This is the lid of a folding quadcopter's body. Sizes are in mm from the floor under the body's centre: x aft, y right, z up.
- Lower body: meets it at z 27. Half outline (-74.5,0) (-72.7,15.1) (-63,18.4) (-53,24.8) (-29,25) (0,22.5) (20,22.3) (38,21.5) (54.5,21.2).
- Arm hinges: tubes at (-58,±42.5) and (55,±47), bore 4.0 narrowing to 3.8 at floor z 22.8, with 1.7 screws from below. Arms reach z 30.75, and their wires pass over them into the body through forks, 4.6 wide and up to z 32.3, which stand on the lower body at (-55.5,±31.9) and (54.3,±36.6).
- 1.4 screws from below at (-26.5,±21.3) and (32,±18), through 3.15 sockets with floors at z 20.9.
- Nose trim, z 24.5 to 31.5.
- Button, 8.6 across, at x -14.5; its flange's top is at z 36.2.
- Battery slides in from the tail, top z 21.2, with a 1.2 square key at y 5.
- Flight board, z 24 to 24.8, lies over the battery as far aft as x 35. Notches from x 7.3 to 13.7, outside y ±10.9, let ribs from the lid pass.
- 15 N upward, 40 from a hinge.
- 100,000 a year, as light as possible.

Low mass and the volume point to moulded polypropylene, with 0.9 mm walls and a 0.8 mm roof. The shell opens straight down, so its posts and ribs point down and are drafted.

The push makes 15 x 40 = 600 N mm at a hinge. An ear reaches over each arm, and its post stands in the hinge tube and takes the screw, so that upper and lower ears share this moment. The posts taper from 3.7 to 3.5 mm. Their 0.3 mm of play takes up unequal shrinkage over the 144 mm between the farthest pair. Four 2.9 mm spigots in the 3.15 sockets do the locating.

A ring in each ear guides the arm with 0.25 mm of play. The roof above it, at z 32.5, leaves 1.75 mm for the wires.

Ramped ribs hold the battery down with 0.3 mm to spare, and a notch in the tail passes its key. The button's collar ends 0.4 mm above the flange, so the lid never presses the switch.

The part in FreeCAD (millimetres):

```python
"""Upper shell."""

import math
import FreeCAD as App
import Part
from FreeCAD import Vector

WALL, ROOF = 0.9, 0.8
DRAFT = math.tan(math.radians(1))
PIN_DRAFT = math.tan(math.radians(0.6))
SEAM = 27  # height at which the shells and the arm halves meet
PILOT = 1.1
HINGE_PILOT = 1.35
PILOT_DEPTH = 3.6
POST_D = 3
SPIGOT = 0.6
FRONT_HINGE, REAR_HINGE = (-58, 42.5), (55, 47)
FRONT_SWING, REAR_SWING, REAR_TUCK = 120, 140, 17
ARMS = {
    "front left": (FRONT_HINGE[0], -FRONT_HINGE[1], 0, -1, FRONT_SWING),
    "rear right": (*REAR_HINGE, 180 + REAR_TUCK, -1, REAR_SWING),
    "front right": (*FRONT_HINGE, 0, 1, FRONT_SWING),
    "rear left": (REAR_HINGE[0], -REAR_HINGE[1], 180 - REAR_TUCK, 1, REAR_SWING),
}
WINGS = ((FRONT_HINGE, -50.5, -27.5, (33, 33), -55.5), (REAR_HINGE, 32, 51.5, (33.9, 39.6), 54))  # hinge, the ear's root from x to x, outer y of the web at both edges, x of the wires' gate
WING_ROOT, WEB_INSET = 19, 0.6
KNEES, KNEE_T = ((-33.4, 24.5, 18.4), (34.4, 21.2, 14.4)), 0.8  # ribs that lead the ears' roots into the shells: x, from y, to y
FORK_W = 4.6
FORK_PLAY = 0.2
EAR_R = 9
EAR_GAP = 4
EAR_OVER = 33.4
JOURNAL_BORE = 4
POST_PLAY = 0.3
HINGE_FLOOR = 22.8
THRUST_D = 8.2
THRUST_TOP = 23.25
THRUST_PLAY = 0.25
TAIL = 54.5
PLAN = ((-74.5, 0), (-72.7, 15.1), (-63, 18.4), (-53, 24.8), (-29, 25), (0, 22.5), (20, 22.3), (38, 21.5), (TAIL, 21.2))
SHOULDER = 34
BROW = 1.2
SPINE = (  # x, half width, height of edge and crown; behind the nose
    (-76, 14.7, 36.9, 37.8),
    (-60, 15, 37.2, 38.4),
    (-35, 15.3, 37.2, 38.6),
    (-5, 15.3, 37, 38.5),
    (25, 15, 36.8, 38.1),
    (57, 14, 35.3, 36.1),
)
SHELL_SCREWS = [(x, s * y) for x, y in ((-26.5, 21.3), (32, 18)) for s in (-1, 1)]
TOWER_TOP = 21.5
BAY_UNDER = 8.7
BAY_FLOOR = BAY_UNDER + WALL
BARB = 0.8
BAND_Z = (24.5, 31.5)
TRIM_PLAY = 0.15
TRIM_MID = sum(BAND_Z) / 2
EYE_ANGLE = math.degrees(math.atan2(PLAN[2][1] - PLAN[1][1], PLAN[2][0] - PLAN[1][0]))
BEZEL_PROUD, BEZEL_SIZE = 0.6, (10.1, 10.6)
EYE_X = (1.2, 8.7)
EYE_R = 2
EYE_T = 1.55
LAMP_X = 5.6
BUTTON_X = -14.5
BUTTON_D = 8.6
COLLAR_Z = (36.6, 38.6)
PACK_HALF = 13.9
PACK_PLAY = 0.3
PACK_Z = (BAY_FLOOR + BARB + 0.1, 21.2)
KEY_Y = 5
KEY_W = 1.2
KEY_H = 1.2
HOLD_DOWNS, HOLD_DOWN_RAMP = ((8, 13, 12), (38, 42, 8)), (2.6, 1.6)  # pairs of ramped ribs from the roof: from x, to x, at y
ARM_T = 7.5


def polar(r, degrees, x=0, y=0):
    return x + r * math.cos(math.radians(degrees)), y + r * math.sin(math.radians(degrees))


def lines(points):
    """The straight edges from point to point."""
    return [Part.makeLine(Vector(*a), Vector(*b)) for a, b in zip(points, points[1:])]


def arc(a, b, c):
    return Part.Arc(Vector(*a), Vector(*b), Vector(*c)).toShape()


def polygon(points):
    return Part.Wire(lines([*points, points[0]]))


def shrunk(points, d):
    """The polygon with every side moved inward by d."""
    sides = list(zip(points, [*points[1:], points[0]]))
    turn = math.copysign(1, sum(a[0] * b[1] - b[0] * a[1] for a, b in sides))
    normals = [Vector(a[1] - b[1], b[0] - a[0], 0).normalize() * turn for a, b in sides]
    moves = [(m + n) * (d / (1 + m.dot(n))) for m, n in zip([normals[-1], *normals], normals)]
    return [(p[0] + move.x, p[1] + move.y) for p, move in zip(points, moves)]


def rectangle(x0, x1, y0, y1):
    return [(x0, y0), (x1, y0), (x1, y1), (x0, y1)]


def tiers(points, *levels):
    """A solid through a polygon at several (height, inset)."""
    return Part.makeLoft([polygon([(*p, z) for p in shrunk(points, d)]) for z, d in levels], True, True)


def rib(points, root, tip, draft=PIN_DRAFT):
    """A drafted prism that has its size at the tip. Cut away, it is a pocket whose floor is the tip."""
    return tiers(points, (root, -draft * abs(tip - root)), (tip, 0))


def fin(profile, thickness=WALL, y=0):
    """A flat rib along x through (x, height) points."""
    return Part.Face(polygon([(x, y - thickness / 2, z) for x, z in profile])).extrude(Vector(0, thickness, 0))


def turned(profile, x=0, y=0):
    """A round solid about an upright axis through (radius, height) points."""
    points = [(0, profile[0][1]), *profile, (0, profile[-1][1])]
    return Part.Face(polygon([(x + r, y, z) for r, z in points])).revolve(Vector(x, y, 0), Vector(0, 0, 1), 360)


def peg(x, y, root, tip, d, draft=PIN_DRAFT):
    """A drafted pin of diameter d at its tip. Cut away, it is a cored hole whose floor is the tip."""
    return turned([(d / 2 + draft * abs(tip - root), root), (d / 2, tip)], x, y)


def bore(x, y, mouth, floor, d, lead=0.3):
    """A seat without draft, with a lead-in at its mouth."""
    way = math.copysign(1, floor - mouth)
    return turned([(d / 2 + lead * 0.7, mouth), (d / 2, mouth + way * lead), (d / 2, floor)], x, y)


def pilot(x, y, mouth, way, d=PILOT, depth=PILOT_DEPTH):
    return bore(x, y, mouth, mouth + way * depth, d, 0.25)


def mirrored(solids):
    """Each solid and its image on the other side of the body."""
    return [*solids, *(s.mirror(Vector(0, 0, 0), Vector(0, 1, 0)) for s in solids)]


def outline(half, z, d):
    """The body's outline at one level: straight sides and an arc across the nose."""
    points = [(*p, z) for p in shrunk([*half, *((x, -y) for x, y in half[:0:-1])], d)]
    return Part.Wire([arc(points[-1], points[0], points[1]), *lines(points[1:])])


def spine_section(x, half, edge, crown, wall):
    side = [(12.2 - wall / 3, edge - wall), (12.5 - wall / 3, edge + 0.3 - wall), (half - 0.3 - wall, edge - 0.5 - wall * 0.8), (half - wall, SHOULDER - 3)]
    if wall:
        del side[1]
    points = [(x, y, z) for y, z in side] + [(x, -y, z) for y, z in side[::-1]]
    return Part.Wire([arc(points[-1], (x, 0, crown - wall), points[0]), *lines(points)])


def canopy(wall=0):
    """The upper shell's outside, or the room inside a wall of that thickness."""
    low, roof = SEAM - bool(wall), wall * ROOF / WALL
    spine = Part.makeLoft([spine_section(*row, roof) for row in SPINE], True, False, False, 8)
    body = Part.makeLoft([outline(PLAN, z, d) for z, d in ((SEAM - 2, -0.5), (SHOULDER - BROW - 0.5 - 1.4 * wall, -0.5), (SHOULDER - roof, BROW + 0.4 * wall))], True, True)
    sides = Part.makeLoft([outline(PLAN, z, wall + DRAFT * (z - SEAM)) for z in (low, 42)], True, True)
    return spine.fuse(body).common(sides)


def ear_edges(wing, d):
    """Root point and tangent point of an ear's front and rear edge, moved inward by d."""
    (x, y), front, rear = wing[:3]
    edges = []
    for root, hand in ((front, 1), (rear, -1)):
        far = math.hypot(root - x, WING_ROOT - y)
        normal = math.degrees(math.atan2(WING_ROOT - y, root - x) - hand * math.acos(EAR_R / far))
        edges.append((polar(-d, normal, root, WING_ROOT), polar(EAR_R - d, normal, x, y)))
    return edges


def ears(*levels):
    """The four ears through several (height, inset)."""
    def wire(wing, z, d):
        (a, b), (e, c) = [[(*p, z) for p in edge] for edge in ear_edges(wing, d)]
        return Part.Wire([*lines([a, b]), arc(b, (wing[0][0], wing[0][1] + EAR_R - d, z), c), *lines([c, e, a])])
    return mirrored([Part.makeLoft([wire(wing, z, d) for z, d in levels], True, True) for wing in WINGS])


def web_outline(wing):
    edges = ear_edges(wing, 0)
    (a, b), (e, c) = [[(p[0] + (q[0] - p[0]) * (y - p[1]) / (q[1] - p[1]), y) for y in (WING_ROOT - 2, outer)] for (p, q), outer in zip(edges, wing[3])]
    return [a, b, c, e]


def webs(*levels):
    """The hollow webs that close the ears toward the body."""
    return mirrored([tiers(web_outline(wing), *levels) for wing in WINGS])


def gate_place(wing):
    """Where the wires pass the outer wall of a web on the right side: x runs along the wall, y outward."""
    _, a, b, _ = web_outline(wing)
    y = a[1] + (b[1] - a[1]) * (wing[4] - a[0]) / (b[0] - a[0])
    along = App.Rotation(Vector(0, 0, 1), math.degrees(math.atan2(b[1] - a[1], b[0] - a[0])))
    return App.Placement(Vector(wing[4], y, 0), along) * App.Placement(Vector(0, -WEB_INSET - 0.1 - WALL / 2, 0), App.Rotation())


def cross_rib(x, profile, root, tip):
    """A drafted rib across the body, through (y, height) points."""
    across = fin(profile, 2).rotated(Vector(0, 0, 0), Vector(0, 0, 1), 90).translated(Vector(x, 0, 0))
    return across.common(rib(rectangle(x - KNEE_T / 2, x + KNEE_T / 2, -30, 30), root, tip))


def upper_knees():
    """The rear pair passes through the posts of the shell's screws."""
    places = (KNEES[0][0], SHELL_SCREWS[-1][0])
    return mirrored([cross_rib(x, [(outer + 1, SHOULDER), (outer + 1, SEAM + 0.3), (outer - 1.5, SEAM + 0.3), (inner, SHOULDER - 2), (inner, SHOULDER)], SHOULDER, SEAM) for x, (_, outer, inner) in zip(places, KNEES)])


def eye_place(side):
    """The front of an eye's face: x runs back along the cheek, z points outward."""
    along = Vector(*polar(1, side * EYE_ANGLE), 0)
    out = Vector(*polar(1, side * (EYE_ANGLE + 90)), 0)
    return App.Placement(Vector(PLAN[1][0], side * PLAN[1][1], TRIM_MID) + out * BEZEL_PROUD, App.Rotation(along, out.cross(along), out, "ZXY"))


def round_tail(x0, x1, height, r, z=0):
    """An outline with two round corners at its +x end."""
    x, y = x1 - r, height / 2 - r
    a, b, c, d, e, f = [(*p, z) for p in ((x0, -y - r), (x, -y - r), (x1, -y), (x1, y), (x, y + r), (x0, y + r))]
    return Part.Face(Part.Wire([
        *lines([f, a, b]),
        arc(b, (*polar(r, -45, x, -y), z), c),
        *lines([c, d]),
        arc(d, (*polar(r, 45, x, y), z), e),
        *lines([e, f]),
    ]))


def trim_window():
    """The opening for the nose band and both eyes."""
    height = BAND_Z[1] - BAND_Z[0] + 2 * TRIM_PLAY
    band = tiers(rectangle(-77, -71.2, -17, 17), (BAND_Z[0] - TRIM_PLAY, 0), (BAND_Z[1] + TRIM_PLAY, 0))
    eye = round_tail(-1, EYE_X[1] + TRIM_PLAY, height, EYE_R + TRIM_PLAY, -2).extrude(Vector(0, 0, 3))
    return [band, *(eye.transformed(eye_place(s).toMatrix()) for s in (-1, 1))]


def eye_frames(part_side):
    """The raised frames round the eyes, on one side of the seam."""
    frame = round_tail(0.25, *BEZEL_SIZE, EYE_R + 0.6, -1.2).extrude(Vector(0, 0, 2))
    proud = Part.makeLoft([outline(PLAN, SEAM + part_side * h, DRAFT * h - BEZEL_PROUD) for h in (0, 8)], True, True)
    return [frame.transformed(eye_place(s).toMatrix()).common(proud) for s in (-1, 1)]


def trim_props(root, tip):
    """Pins behind the flanges of the band and the eyes."""
    eyes = [eye_place(s).multVec(Vector(LAMP_X, 0, -EYE_T - WALL - 0.9)) for s in (-1, 1)]
    return [peg(x, y, root, tip, 1.5) for x, y in [(-71.2, -7), (-71.2, 7), *((p.x, p.y) for p in eyes)]]


def wire_gates():
    half = FORK_W / 2 + FORK_PLAY
    gates = []
    for wing in WINGS:
        corners = [gate_place(wing).multVec(Vector(x, y, 0)) for x, y in rectangle(-half, half, -1, 1)]
        gates.append(rib([(p.x, p.y) for p in corners], SEAM - 1, EAR_OVER - WALL))
    return mirrored(gates)


def hold_downs():
    """They keep the battery on its bay's floor, the front pair from before its contacts meet those under the flight board."""
    low, (run, rise) = PACK_Z[1] + PACK_PLAY, HOLD_DOWN_RAMP
    return mirrored([rib(rectangle(x0, x1, y - 0.4, y + 0.4), 42, low).common(fin([(x0 - 1, low), (x1 - run, low), (x1 + run, low + 2 * rise), (x1 + run, 42), (x0 - 1, 42)], 2, y)) for x0, x1, y in HOLD_DOWNS])


def make_upper_shell():
    rim, tray = SEAM + EAR_GAP, EAR_OVER - WALL
    posts = [peg(x, y, 42, TOWER_TOP - SPIGOT, POST_D - 0.1) for x, y in SHELL_SCREWS]
    inside = posts[0].fuse([*posts[1:], *trim_props(42, BAND_Z[1] + TRIM_PLAY), *hold_downs(), *upper_knees()])
    inside = inside.common(canopy(WALL / 2).fuse(Part.makeBox(120, 60, 10, Vector(-60, -30, SEAM - 10))))

    shell = canopy()
    shell = shell.fuse(ears((rim, 0.2), (EAR_OVER - 1.3, 0.24), (EAR_OVER - 0.4, 0.8), (EAR_OVER, 1.8)))
    shell = shell.fuse(eye_frames(1))
    shell = shell.cut(ears((rim - 0.5, WALL + 0.2), (tray - 0.6, WALL + 0.25), (tray, WALL + 1)))
    shell = shell.fuse(webs((SEAM, WEB_INSET + 0.1), (tray + 0.05, WEB_INSET + 0.02)))
    shell = shell.cut(webs((SEAM - 1, WEB_INSET + WALL + 0.1), (tray, WEB_INSET + WALL + 0.2)))
    shell = shell.cut([canopy(WALL), *wire_gates()])
    shell = shell.fuse(inside)
    post = (JOURNAL_BORE - POST_PLAY) / 2  # it is screwed to the journal's floor and backs its bore under load, so that both ears share the arm's moment
    shell = shell.fuse([turned([(post, tray + 0.2), (post - 0.1, HINGE_FLOOR + 0.2), (post - 0.25, HINGE_FLOOR)], x, y) for x, y, *_ in ARMS.values()])
    for x, y, *_ in ARMS.values():  # thrust rings over the arms
        ring = peg(x, y, tray + 0.2, THRUST_TOP + ARM_T + THRUST_PLAY, THRUST_D)
        shell = shell.fuse(ring.cut(peg(x, y, SEAM, tray + 0.2, THRUST_D - 2 * WALL + 0.1)))
    shell = shell.fuse(rib(rectangle(TAIL - WALL - 0.05, TAIL - 0.1, -PACK_HALF, PACK_HALF), SEAM + 0.3, PACK_Z[1] + PACK_PLAY))  # closes the tail above the pack
    shell = shell.fuse(peg(BUTTON_X, 0, COLLAR_Z[0], COLLAR_Z[1], BUTTON_D + 0.5 + 2 * WALL, 0))
    shell = shell.cut([*trim_window(), rib(rectangle(TAIL - 2, TAIL + 1, KEY_Y - KEY_W / 2 - 0.5, KEY_Y + KEY_W / 2 + 0.5), PACK_Z[1], PACK_Z[1] + KEY_H + PACK_PLAY)])
    shell = shell.cut(bore(BUTTON_X, 0, COLLAR_Z[0], COLLAR_Z[1], BUTTON_D + 0.5, 0.6))
    shell = shell.cut([pilot(x, y, TOWER_TOP - SPIGOT, 1) for x, y in SHELL_SCREWS])
    shell = shell.cut([pilot(x, y, HINGE_FLOOR, 1, HINGE_PILOT, 4.4) for x, y, *_ in ARMS.values()])
    shell = shell.cut([peg(x, y, SEAM, tray, HINGE_PILOT - 0.2) for x, y, *_ in ARMS.values()])
    return shell.removeSplitter()


result = make_upper_shell()
Part.show(result)
```
